This is the visible outer frame of a glazed cleanroom door, 400 a year. It holds a 6 mm pane and hides a welded rectangle of 16 x 10 mm steel bars that stiffens the door and carries its threads.

Datum is the centre of the chamber's end, x toward the latches. The pane is 827 x 852 mm, centred at x = -12.5. The bars' centre lines are at x = -437 and 412 and y = ±437. Conductive tape 10 mm wide, 2 mm thick when squeezed, seals the pane on both faces and must touch bare metal. A 1.5 mm plate, 885 x 905 mm and centred at x = -10, closes the back.

M5 hinge screws pass at x = -437, y = ±12.5, ±397.5 and ±422.5. M4 screws pass at x = 412, y = ±218.5, ±238.5, 26 and -6. The door may reach from x = -456 to 438 and y = ±457.

The seal pushes back with 283 N; people pull with 200 N. It is wiped with isopropanol, so no open seams.

One sheet of 1.5 mm DC01 makes the whole frame, so no joint crosses the face. It is laser cut with its window, and its four edges are folded back into a shallow pan. The corners are welded shut and ground, then it is powder coated, with bare strips for the tape and the bonded bars.

The pan is 890 x 910 mm and 13 mm deep. That depth is the front sheet, 10 mm for pane and tapes, and the back plate, which ends flush with the folded edge. The plate has 1 mm of room all round, which is filled with sealant so that no seam stays open.

The border is 51 mm wide. It covers the bars and laps the pane by 17 mm at the latches and 22 mm on the other sides, enough for the 10 mm tape.

The folds have a 1.5 mm inside radius, one thickness. All holes are plain, 5.5 mm for M5 and 4.5 mm for M4. An M5 thread would get less than two turns in this sheet, so the hinge screws' threads are in the bars, which also take the bending.

The model, in FreeCAD:

```python
"""Door frame. A shallow pan, face up. Its face is at z = 0, 17 mm out from the chamber's end."""

import FreeCAD as App
import Part
from FreeCAD import Vector

SHEET = 1.5  # bent at a radius of one thickness
SEAM = 0.2  # left open at folded corners for the weld
DOOR_W, DOOR_H, DOOR_X, STILE = 890, 910, -10, 51
WINDOW_W, WINDOW_H = DOOR_W - 2 * STILE, DOOR_H - 2 * STILE
PANE = 6
TAPE_FITTED = 2
CAVITY = PANE + 2 * TAPE_FITTED
DOOR_T = CAVITY + 2 * SHEET
CORE_LEFT = -437
CORE_RIGHT = 412
HINGE_YS = (-410, 0, 410)
HINGE_SCREWS = (-12.5, 12.5)
HINGE_SCREW_YS = [y + s for y in HINGE_YS for s in HINGE_SCREWS]
LATCH_YS = (228.5, -228.5)
PIVOT_X = 421
BASE_SCREWS = [(CORE_RIGHT - PIVOT_X, v) for v in (-10, 10)]
STRIKER_X, STRIKER_Y, STRIKER_SCREWS = CORE_RIGHT, 10, (-16, 16)
CLEAR = {4: 4.5, 5: 5.5}
DOOR_HINGE_HOLES = [(CORE_LEFT, y, CLEAR[5]) for y in HINGE_SCREW_YS]
BASE_HOLES = [(PIVOT_X + u, y + v, CLEAR[4]) for y in LATCH_YS for u, v in BASE_SCREWS]
STRIKER_HOLES = [(STRIKER_X, STRIKER_Y + s, CLEAR[4]) for s in STRIKER_SCREWS]
FRAME_HOLES = DOOR_HINGE_HOLES + BASE_HOLES + STRIKER_HOLES


def block(x, y, top, length, width, height):
    """A box centred on x, y, with its upper face at top."""
    corner = Vector(x - length / 2, y - width / 2, top - height)
    return Part.makeBox(length, width, height, corner)


def round_top(shape, radius):
    """Fillet the edges around the upper face."""
    top = shape.BoundBox.ZMax
    edges = [e for e in shape.Edges if abs(e.CenterOfMass.z - top) < 0.01]
    return shape.makeFillet(radius, edges)


frame = round_top(block(DOOR_X, 0, 0, DOOR_W, DOOR_H, DOOR_T), 2 * SHEET)
hollow = round_top(
    block(DOOR_X, 0, -SHEET, DOOR_W - 2 * SHEET, DOOR_H - 2 * SHEET, DOOR_T), SHEET
)
frame = frame.cut(hollow)
frame = frame.cut(block(DOOR_X, 0, DOOR_T / 2, WINDOW_W, WINDOW_H, DOOR_T))

for x in (DOOR_X - DOOR_W / 2, DOOR_X + DOOR_W / 2):  # corner reliefs
    for y in (-DOOR_H / 2, DOOR_H / 2):
        frame = frame.cut(block(x, y, 2 * SHEET, 4 * SHEET, 4 * SHEET, 4 * SHEET))
        gap = 2 * (SHEET + SEAM)
        frame = frame.cut(block(x, y, DOOR_T, gap, gap, 2 * DOOR_T))

for u, v, d in FRAME_HOLES:
    frame = frame.cut(Part.makeCylinder(d / 2, SHEET, Vector(u, v, -SHEET)))

result = frame.removeSplitter()
Part.show(result)
```
